- Holds the pivot of a sprung arm that carries a drive wheel under a small floor robot.
- Datum: the pivot axis, level and across the robot. The flat underside of a 4 mm steel deck is 42.5 mm above it.
- The arm's sleeve with its two bush flanges is 42.8 mm long and must swing about 6 degrees each way. Its boss has a radius of 15 mm.
- The pivot is a shoulder screw, 8 mm diameter, shoulder 50 mm long; its nut seats on the shoulder's end.
- Loads at the pivot: 110 N down, 77 N fore and aft, 80 N sideways, a tilting moment of 12 N m about the fore-and-aft axis, and 8 N m about the vertical, since the side force acts on the tyre, 100 mm behind the axis.
- The wheel's tread comes within 36 mm behind the axis.
- Damp floor air. Two per robot, 300 a year.

A screw held at both ends suits the 12 N m of tilt: legs 46.6 mm apart turn it into about 260 N up on one and down on the other, besides the 110 N that they share. The 8 N m about the vertical becomes about 170 N forward on one and back on the other. So the bracket is a U, bent from 40 x 3 mm S235 and zinc plated.

The legs stand 43.6 mm apart inside. That leaves 0.8 mm of end play, which takes up the scatter of the bends. Outside they measure 49.6 mm, so the nut tightens on the 50 mm shoulder and doesn't squeeze the legs. Both holes are reamed in line after bending, since bending would spoil their alignment.

A side force goes into one leg: 80 N x 39.5 mm on a section of 60 mm³ is 53 MPa. The legs run 14 mm below the axis, which leaves 10 mm under the hole. Four screw holes, 24 mm square, fix the top to the deck. At 20 mm behind the axis it clears the tread.

CAD program (build123d, mm):

```python
"""Pivot bracket. z = 0 is the floor, 63.5 mm below the pivot axis, which lies along x."""

from build123d import *

DECK_Z = 106
WHEEL_D = 127
PIVOT_PIN = (8, 50)
CLEVIS_T = 3
CLEVIS_GAP = 43.6
CLEVIS_L = 40
CLEVIS_BOLTS = (24, 24)
AXLE_Z = WHEEL_D / 2


def grid(dx, dy, x=0, y=0):
    return [(x + sx * dx / 2, y + sy * dy / 2) for sx in (1, -1) for sy in (1, -1)]


def bent(points, t, width):
    """A strip of sheet along y, bent at an inner radius of t; points are its middle line in x and z."""
    with BuildPart(mode=Mode.PRIVATE) as strip:
        with BuildSketch(Plane.XZ):
            with BuildLine():
                FilletPolyline(*points, radius=1.5 * t)
            trace(line_width=t)
        extrude(amount=width / 2, both=True)
    return strip.part


def clevis_line():
    half, top = (CLEVIS_GAP + CLEVIS_T) / 2, DECK_Z - CLEVIS_T / 2
    return [(-half, AXLE_Z - 14), (-half, top), (half, top), (half, AXLE_Z - 14)]


with BuildPart() as clevis:
    add(bent(clevis_line(), CLEVIS_T, CLEVIS_L))
    with Locations(Location((0, 0, AXLE_Z), (0, 90, 0))):
        Cylinder(PIVOT_PIN[0] / 2, 2 * CLEVIS_GAP, mode=Mode.SUBTRACT)  # both legs reamed H7 in line
    with Locations(*[(x, y, DECK_Z) for x, y in grid(*CLEVIS_BOLTS)]):
        Cylinder(2.25, 10, mode=Mode.SUBTRACT)

result = clevis.part
```
